A parking brake holds a manipulator's elbow with 270 N m. Design its disc, fixed under the elbow hub. From the vertical elbow axis, the hub's lower face is 150 mm across, with six M6 threads on a 138 mm circle, the first 30° from straight ahead. It holds a shaft seal, 125 mm outside, round a turning 100 mm sleeve. The caliper takes a 9 mm disc. Its pads, 34 mm across, run at 128 mm radius, and its bridge begins at 154 mm. It swings round the back to 36° short of straight ahead on each side, where the arm's own stop ends the swing. In the last degree it presses 2 mm into one of two rubber buffers with M8 studs. These stand on the hub side at 125 mm radius, 22° from straight ahead. The forearm passes 25 mm below. Damp hall; 100 a year.

The braking faces cannot be painted, and rust would make them grab, so the disc is stainless 304. It is laser cut and then faced on both sides to 9 mm, because floating pads need two flat, parallel faces.

The outside is 296 mm. That covers the pads, which reach 145 mm radius, and leaves 6 mm to the caliper's bridge. The bore is 106: it clears the turning sleeve by 3 mm all round and still covers the seal's rim, so the seal cannot work out.

Six countersunk M6 screws from below leave nothing standing toward the forearm. At 69 mm radius, 270 N m asks about 650 N of each. The single caliper, at 128 mm, also pushes the disc sideways with 2100 N, which adds 350 N a screw. So the screw nearest the caliper takes about 1000 N, and an M6 of class 8.8 shears only at over 9 kN.

The two buffer studs screw into M8 threads in the disc itself. They lie at the pads' radius, but in the sector ahead that the pads never reach, so the braking track stays whole.

CAD program (CadQuery, mm):

```python
"""Elbow disc."""

from math import asin, cos, degrees, radians, sin
import cadquery as cq

SIDES = (-1, 1)  # near, far
CLEAR = {4: 4.5, 5: 5.5, 6: 6.6, 8: 9, 10: 11, 12: 13.5, 16: 17.5, 20: 21}
SINK = 2.24  # ISO 10642 head over thread diameter


def polar(r, angle):
    return (r * cos(radians(angle)), r * sin(radians(angle)))


FOLD_MAX = 144  # the forearm's fold to each side of straight ahead, in degrees; the caliper sits opposite the forearm
DISC_T = 9
CALIPER_JAW = 20
ELBOW_DISC_R = 148
ELBOW_DISC_PCD = 138
ELBOW_DISC_BORE = 106
BUFFER_D = 25
BUFFER_R = 125
BUFFER_GIVE = 2
BUFFERS = [polar(BUFFER_R, s * (180 - FOLD_MAX - degrees(asin((CALIPER_JAW + BUFFER_D / 2 - BUFFER_GIVE) / BUFFER_R)))) for s in SIDES]

result = (
    cq.Workplane("XY")
    .circle(ELBOW_DISC_R)
    .circle(ELBOW_DISC_BORE / 2)
    .extrude(DISC_T)
    .faces("<Z")
    .workplane(origin=(0, 0, 0))
    .polarArray(ELBOW_DISC_PCD / 2, 30, 360, 6)
    .cskHole(CLEAR[6], 6 * SINK, 90)
    .faces(">Z")
    .workplane(origin=(0, 0, 0))
    .pushPoints(BUFFERS)
    .hole(8)
)
```
